Inside a diesel particulate filter, a ceramic core is gripped by a fibre mat. Should the mat lose its grip, a stop at each end must hold the core.

Measured inward from the end of the steel shell:

- The shell's bore is 155 mm. Its lengthwise weld may stand slightly proud inside.
- The core, 146 mm across, begins at 20.5 mm.
- A gasket covers the core's rim and must be held squeezed to 5.5 mm. Its bore is 137 mm; gas needs everything inside that.
- Nothing may stick out of the shell's end, because a cone slips over it.
- The core can push with 2,965 N.
- No hot joining work close to the ceramic.
- Heat up to 650 °C, and exhaust gas.
- Two per filter: 6,000 a year.

The gasket needs a flat face 15 mm inside the shell's end, and the shell offers a cylinder to fix to. An angle section gives both. I roll a hoop from light 430Ti stainless angle, 15 x 9 x 1.5 mm, with the lip inward.

The 15 mm flange ends flush with the shell and is spot-welded near the mouth, away from the ceramic. The 9 mm lip leaves a 137 mm bore, level with the gasket's.

If the core pushes with its full 2,965 N, each millimetre of lip carries 6.7 N, about 5.25 mm from the flange. That bends the 1.5 mm lip to 93 MPa, acceptable for a backup when cold; hot, it needs a test.

The hoop is split by 10 mm. The model shows it in place, 155 mm across; rolled to that size it would only touch the bore. It must be rolled to 156 mm, which opens the free split to about 13 mm. It can be closed a little to enter, then springs out against the bore, and the split sits astride the shell's weld, so the ring never rides on it.

The model, in OpenSCAD:

```openscad
// Retaining ring. A split hoop of light angle, drawn as fitted in the shell. The flange's edge, at z = 0, is flush with the shell's end; the lip bears on the gasket.

$fn = 360;

WALL = 1.5;
SHELL_D = 158;
RING_L = 15;
RING_LIP = 9;
RING_SPLIT = 10;        // the ring springs out against the shell, its split astride the seam
SHELL_BORE = SHELL_D - 2 * WALL;
RING_BORE = SHELL_BORE - 2 * RING_LIP;

outer = SHELL_BORE / 2;
bore = RING_BORE / 2;
split = RING_SPLIT / outer * 180 / PI;

module ring() {
    rotate([0, 0, 90 + split / 2])
        rotate_extrude(angle = 360 - split)
            polygon([
                [outer - WALL, 0],
                [outer, 0],
                [outer, RING_L],
                [bore, RING_L],
                [bore, RING_L - WALL],
                [outer - WALL, RING_L - WALL]
            ]);
}

ring();
```
